At the top of the drill mast the carriage has to be stopped if the driver runs it too far. I need the bracket that holds two bought rubber buffers, facing down, 50 across, each with an M10 stud 20 long.

It mounts on the front face of the mast's flange, a flat bar 110 wide. From that face and the mast's midplane: the buffers' centres are 39 forward and 51 to each side, where the carriage's pads meet them. The feed chain runs between them, 51.4 forward; it is 41 wide and 26 deep, and swings a little. Above the bracket, 95 is free up to the mast's cap, and two folded props will stand there on its outer corners.

The feed can push up with 21 kN. Weather and rock dust. 20 a year.

The shape follows from three things at fixed places: two buffers and a chain between them. One flat plate of S355, laser-cut, holds both buffers in the same plane, so they share the load.

Each ear runs from 26 to 76 off the midplane and out to 66, so it backs the whole 50 mm buffer. Between the ears a slot 52 wide lets the chain through with 5.5 a side, and 13 behind it. It is open to the front, so the chain can be laid in without parting the plate.

At the mast the plate is 100 wide on a 110 flange, which leaves 5 at each end for the weld. The thickness of 20 gives the M10 studs their full thread. Even without the props, bending at the weld is 21,000 × 39 / (100 × 20² / 6) = 123 MPa, so the props are a reserve against shocks.

CAD program (build123d, mm):

```python
"""Feed stop. It carries a buffer on each side of the chain.

The origin is in the mast's midplane, 50 behind the flange's front face; -x points forward, and the buffers hang from z = 0.
"""

import math
from build123d import *

BEAM = 80
GUIDE_W, GUIDE_T = 110, 10
BEAM_FACE = BEAM / 2 + GUIDE_T
CHAIN_PITCH = 31.75
CHAIN_TEETH = 9
CHAIN_R = CHAIN_PITCH / 2 / math.sin(math.pi / CHAIN_TEETH)
FEED_X = -55
CHAIN_X = FEED_X - CHAIN_R
STOP_T = 20
STOP_DEEP = 66
STOP_HALF = 76
CHAIN_WAY = 26
BUFFER_X = -89
BUFFER_Y = 51
BOTH = (-1, 1)


def outline(*corners, mode=Mode.ADD):
    """Adds a polygon to the open sketch; a corner is (x, y) or (x, y, radius)."""
    with BuildSketch(mode=Mode.PRIVATE) as shape:
        Polygon(*[c[:2] for c in corners], align=None)
        for x, y, *radius in corners:
            if radius:
                fillet(shape.vertices().sort_by_distance((x, y, 0))[0], radius[0])
    add(shape.sketch, mode=mode)


def holes(d, *points):
    with Locations(*points):
        Circle(d / 2, mode=Mode.SUBTRACT)


BUFFER_AT = [(BUFFER_X, s * BUFFER_Y) for s in BOTH]
BUFFER_EAR = [(-BEAM_FACE - STOP_DEEP, STOP_HALF, 20), (-BEAM_FACE - STOP_DEEP, CHAIN_WAY, 6), (CHAIN_X + CHAIN_WAY, CHAIN_WAY, 6)]

half = [(-BEAM_FACE, GUIDE_W / 2 - 5), (BUFFER_X + 20, STOP_HALF, 10), *BUFFER_EAR]
with BuildPart() as plate:
    with BuildSketch():
        outline(*half, *[(x, -y, *r) for x, y, *r in reversed(half)])
        holes(10, *BUFFER_AT)  # tapped M10
    extrude(amount=STOP_T)

result = plate.part
```
